Needed: a guard for the steel nose of a 15 kg air impact wrench, so that it neither chips painted wheels nor gets damaged when the tool is dropped or dragged. It must go on and come off by hand.

Datum: the nose's front face, z rearward along the tool axis.

- The nose is 63 mm across to z = 25, flares to 115 mm at z = 39.5, and runs on at 115 mm. Its corners are rounded by 9 and 8 mm.
- A groove round the nose, from z = 3.5 to 7.5, is 1.5 mm deep and may be used to hold the guard.
- A flush grease nipple sits at z = 15 on one side, with a 7 mm hexagon, and its head stands 4 mm out of the nose; the grease gun must reach it.
- A mounting pad on the case begins at about z = 69, so the guard must end before it.
- Grease, oil and road dirt. Yearly need: 3,000.

Nitrile rubber resists the grease and stretches by the 5% that lets a 60 mm bead over the 63 mm nose, so the boot needs no screws or clamp. Its skirt slips onto the 115 mm case without stretch. It follows the nose with a 4 mm wall, up to 4.9 mm in the bends, which cures evenly, and ends at z = 62.

A bead inside, 1.5 mm high, drops into the nose's groove and stops the boot from creeping forward. Its front flank is steep and holds; its rear flank slopes, so it rides easily onto the nose. To take the boot off, its front edge is stretched out of the groove and its side is lifted over the nipple.

A lip 3 mm thick covers the nose's face (z = -3 to 0). A boot that started at z = 0.5 would leave the bare steel 0.5 mm ahead of the rubber, where it can chip a wheel that it meets face on. The lip is open to 54 mm, which leaves 6 mm all round the 42 mm anvil that turns there.

The widest part takes most knocks. There I put fifteen lugs, 21 mm long and 12.5 mm wide, in five groups of three. They stand 2 mm out of the skirt, with their tips on a 127 mm circle. A 13 mm side hole gives the grease gun room round the nipple; a pin in the mould forms it.

The part in CadQuery (millimetres):

```python
"""Boot."""

import cadquery as cq

X_JOINT = 131
X_NIPPLE = 15
NIPPLE_ROOM = 13
NOSE_R = 31.5
CASE_R = 57.5
CASE_OUT = [(NOSE_R, 0), (NOSE_R, 25, 9), (CASE_R, 39.5, 8), (CASE_R, X_JOINT)]
BOOT_WALL, BOOT_L, BEAD_AT, BEAD_W, BEAD_H, SEAM_AT, SEAM_W = 4, 62, 3.5, 4, 1.5, 47, 0.6
LUG_AT, LUG_L, LUG_W, LUG_R, LUG_GROUPS, LUG_PITCH = 38, 21, 12.5, 63.5, 5, 15
LIP_T, LIP_R = 3, 27  # the lip covers the nose's face, and clears the anvil


def outline(points):
    """A closed sketch through (x, y) or (x, y, corner radius)."""
    corners = [p[:2] for p in points]
    s = cq.Sketch().polygon([*corners, corners[0]])
    for p in points:
        if len(p) > 2:
            corner = cq.selectors.NearestToPointSelector((*p[:2], 0))
            s = s.reset().vertices(corner).fillet(p[2])
    return s.reset()


def turned(outer, inner):
    """A body about Z between two profiles of (radius, z), both rising."""
    return (
        cq.Workplane("XZ")
        .placeSketch(outline([*outer, *inner[::-1]]))
        .revolve(360, (0, 0, 0), (0, 1, 0))
    )


nose, skirt = NOSE_R + BOOT_WALL, CASE_R + BOOT_WALL
inner = [
    (LIP_R, -LIP_T),
    (LIP_R, 0),
    (NOSE_R, 0),
    (NOSE_R, BEAD_AT),
    (NOSE_R - BEAD_H, BEAD_AT + 0.3),
    (NOSE_R - BEAD_H, BEAD_AT + BEAD_W - 1.5),
    (NOSE_R, BEAD_AT + BEAD_W),
    *CASE_OUT[1:-1],
    (CASE_R, BOOT_L),
]

lug = (
    cq.Workplane("YZ", origin=(skirt - 3, 0, LUG_AT + LUG_L / 2))
    .rect(LUG_W, LUG_L)
    .extrude(LUG_R - skirt + 3)
    .edges("|X")
    .fillet(3)
    .faces(">X")
    .edges()
    .fillet(1.5)
)

seam = (
    cq.Workplane("XY", origin=(0, 0, SEAM_AT))
    .circle(LUG_R)
    .circle(skirt - SEAM_W / 2)
    .extrude(SEAM_W)
)
nipple_room = (
    cq.Workplane("YZ", origin=(0, 0, X_NIPPLE))
    .circle(NIPPLE_ROOM / 2)
    .extrude(CASE_R)
)

boot = (
    turned([(nose, -LIP_T, 2), (nose, 22.5, 9), (skirt, 37, 7), (skirt, BOOT_L, 1.5)], inner)
    .cut(seam)
    .cut(nipple_room)
)
for step in (-LUG_PITCH, 0, LUG_PITCH):
    for i in range(LUG_GROUPS):
        angle = 90 + step + i * 360 / LUG_GROUPS
        boot = boot.union(lug.rotate((0, 0, 0), (0, 0, 1), angle))

result = boot
```
